Inside a 12 V switch, one supply pin has to feed two fixed contacts on opposite sides of a plastic floor. This conductor links them. Positions are in mm from the floor's centre.

- Supply pin: 1.8 tenon at (0, -7.8), riveted over the part.
- Contact rivets: 1.5 stems at (3.5, 7.8) and (-3.5, -7.8).
- A 1.5 plastic peg at (5.3, 3) is available to hold it down.
- Keep clear of a round post 4.6 across at (0, 2.4), a seat block spanning x ±3.1 around y -3, a 3.2 post at (9.5, 1.2), and a terminal post that begins at x 7.7 near y -7.8.
- Current 10 A, 25 A in a short stall; the whole switch may lose only 0.1 V.
- Contact force is about 4 N, toward the floor.
- Yearly need: 100,000.

A straight link between the contacts would run through the seat block and the round post. The strap therefore goes round them: along one side, up at x 5.3, and back to the far contact.

It is blanked flat from 0.61 mm brass C260, which conducts well enough and rivets cleanly. At 4 mm wide, the roughly 22 mm path from pin to far contact loses about 6 mV at 10 A (0.062 µΩm over 2.44 mm²). The long arm passes 0.2 from the seat block and 1.0 from the round post.

Holes are 0.1 larger than the tenon, stems and peg. The narrowest web beside a hole is 1.05 mm, 1.7 thicknesses, so it pierces without distortion. Corners are rounded for the die. The peg's hole lies on the long arm, so the end far from the supply pin is held down too.

The part in CadQuery (millimetres):

```python
"""Feed strap."""

import cadquery as cq

PLAY = 0.1
TENON_D = 1.8
LANE_Y = 7.8
FEED_PIN = (0, -LANE_Y)
CONTACT_X = 3.5
STEM_D = 1.5
STRAP_T = 0.61
STRAP_W = 4
STRAP_X = 5.3
STAKE_AT = (STRAP_X, 3)
STAKE_D = 1.5
CONTACTS = [(CONTACT_X, LANE_Y), (-CONTACT_X, -LANE_Y)]


def outline(corners, thickness):
    """A plate from its corners (x, y, radius)."""
    plate = cq.Workplane("XY").polyline([c[:2] for c in corners]).close().extrude(thickness)
    for x, y, r in corners:
        if r:
            plate = plate.edges(cq.selectors.NearestToPointSelector((x, y, thickness / 2))).fillet(r)
    return plate


def pierced(corners, holes, thickness):
    """A flat plate with its holes (diameter, place)."""
    plate = outline(corners, thickness)
    for d, at in holes:
        plate = plate.faces(">Z").workplane(origin=(0, 0, 0)).pushPoints([at]).hole(d)
    return plate


def strap_flat():
    x, y, w = CONTACT_X, LANE_Y, STRAP_W / 2
    corners = [(-x - w, -y - w, 1.5), (STRAP_X + w, -y - w, 1.5), (STRAP_X + w, y - w, 1), (x + w, y + w, 1), (x - w, y + w, 1.5),
               (x - w, y - w, 1), (STRAP_X - w, y - w, 0.5), (STRAP_X - w, -y + w, 0.5), (-x - w, -y + w, 1.5)]
    return corners, [(TENON_D + PLAY, FEED_PIN), (STAKE_D + PLAY, STAKE_AT), *((STEM_D + PLAY, at) for at in CONTACTS)]


flat = strap_flat()

result = pierced(*flat, STRAP_T)
```
